Where an aircraft's boom joins its pod, one cable has to be unplugged by hand. Design the piece that holds the socket on the pod's side.

- It sits in the bore of an aluminium ring, 130 mm in diameter and 9 mm deep.
- The socket is a round body, 15 mm across and 14 mm long, with its axis parallel to the ring's and 50 mm below it.
- Crews push the plug in and turn its locking collar by hand. Allow 50 N.
- The rest of the bore should stay as open as possible, for hands and slack cable.
- Nothing may stand out of the ring's face towards the boom.
- 40 a year, dry inside the fuselage.

The socket sits near the rim, so the bridge need only be a segment of a disc and not a full bulkhead. I cut it by laser from 3 mm plywood, with a radius of 64.9 mm and a straight edge 36 mm below the axis. That leaves about 100 mm of the bore's height open above it.

The socket is bonded into a 15.2 mm hole, with 6.4 mm of wood towards the straight edge and 7.3 mm towards the rim. The curved edge is glued to the ring along 128 mm. Over 3 mm of thickness that gives 380 mm², so a push of 50 N makes 0.13 MPa. The wood beside the hole works harder. If the rim under the socket takes half of the push and the two ends of the straight edge take the rest, 13 N at each end, 54 mm away, bends the 13.7 mm of wood left there with 700 N mm. At 3 mm thick that is 34 MPa. Birch plywood stands about 60 MPa along its face grain but far less across it, so the sheet must be birch, with its face grain along the straight edge. Laid so, 3 mm is enough. Varnish seals the edges. There are no screws, as only the plug is ever undone.

The part in CadQuery (millimetres):

```python
"""Plug bridge. The ring's axis is z, and x points down."""

import math

import cadquery as cq

RING_BORE = 130
BRIDGE_PLUG_R = 50
LEAD_D = 15
PLY_T = 3

ring_r = (RING_BORE - 0.2) / 2
chord_x = BRIDGE_PLUG_R - 14
chord_y = math.sqrt(ring_r**2 - chord_x**2)

bridge = (
    cq.Workplane("XY")
    .moveTo(chord_x, -chord_y)
    .threePointArc((ring_r, 0), (chord_x, chord_y))
    .close()
    .moveTo(BRIDGE_PLUG_R, 0)
    .circle((LEAD_D + 0.2) / 2)
    .extrude(PLY_T)
)

result = bridge
```
